- Two of these posts hang in a pocket under a plate reader's drawer. A small plastic lever turns on one; the other stops its swing.
- The lever is 10 mm thick, with a 4.6 mm bore. It must turn freely and must not drop off.
- Datum: the pocket's flat roof, 3.5 mm thick. An M3 x 10 screw comes down through it on each post's axis.
- The stop's side must stand 2.25 mm from its axis, over the lever's full thickness.
- The pocket is 16.5 mm deep, and its nearest wall is 4.7 mm from an axis.
- Side load: a 2.3 N spring and the 3.8 N that opens the lever act at right angles, so about 4.4 N on the pivot. The 3.8 N reaches the lever about 19 mm below the roof.
- Wiped with 70% ethanol; up to 50 °C.
- Needed: 2,000 a year.

One turned post does both jobs, so there is a single piece to make and stock. Stainless 303 cuts freely and resists the ethanol. Shank, head and thread all share one axis, so the post is turned in one chucking.

- **Shank:** 4.5 mm in diameter, which leaves 0.1 mm of play in the lever's bore and puts the stop's side at 2.25 mm. It is 10.4 mm long, so a 10 mm lever keeps 0.4 mm of end play when the screw is tight.
- **Head:** 7 mm wide and 1.5 mm thick. It overlaps the bore by 1.2 mm all round and carries the lever. The whole post is 11.9 mm long, well inside the 16.5 mm pocket.
- **Thread:** M3 right through. The screw enters by 10 - 3.5 = 6.5 mm.
- **Grip:** a screwdriver slot right across the head's free face, 1.2 mm wide and 0.8 mm deep, cut after parting off. The post is otherwise round all over and its head sits 16.5 - 11.9 = 4.6 mm inside the pocket, so without the slot it could turn with the screw and never pull tight. A 1 x 5.5 mm blade holds it from below, and 1.5 - 0.8 = 0.7 mm of head is left above the slot.

The opening force of 3.8 N acts about 19 mm below the roof. On a 4.5 mm tube with a 3 mm hole (7.2 mm³) that is 3.8 x 19 / 7.2 = 10 MPa.

CAD program (OpenSCAD, mm):

```openscad
// Latch pivot.

$fn = 96;

LATCH_Z = [106.2, 116.2];
LATCH_ROOF = 116.5;
PIVOT_D = 4.5;
PIVOT_L = LATCH_ROOF - LATCH_Z[0] + 0.1;
PIVOT_HEAD = [7, 1.5];  // diameter, height
BORE_D = 3;
SLOT = [1.2, 0.8];  // width, depth; for a screwdriver, cut after parting off
eps = 0.1;

length = PIVOT_L + PIVOT_HEAD[1];

translate([0, 0, -length])
    difference() {
        union() {
            cylinder(d = PIVOT_D, h = length);
            cylinder(d = PIVOT_HEAD[0], h = PIVOT_HEAD[1]);
        }
        translate([0, 0, -eps])
            cylinder(d = BORE_D, h = length + 2 * eps);
        translate([-PIVOT_HEAD[0] / 2 - eps, -SLOT[0] / 2, -eps])
            cube([PIVOT_HEAD[0] + 2 * eps, SLOT[0], SLOT[1] + eps]);
    }
```
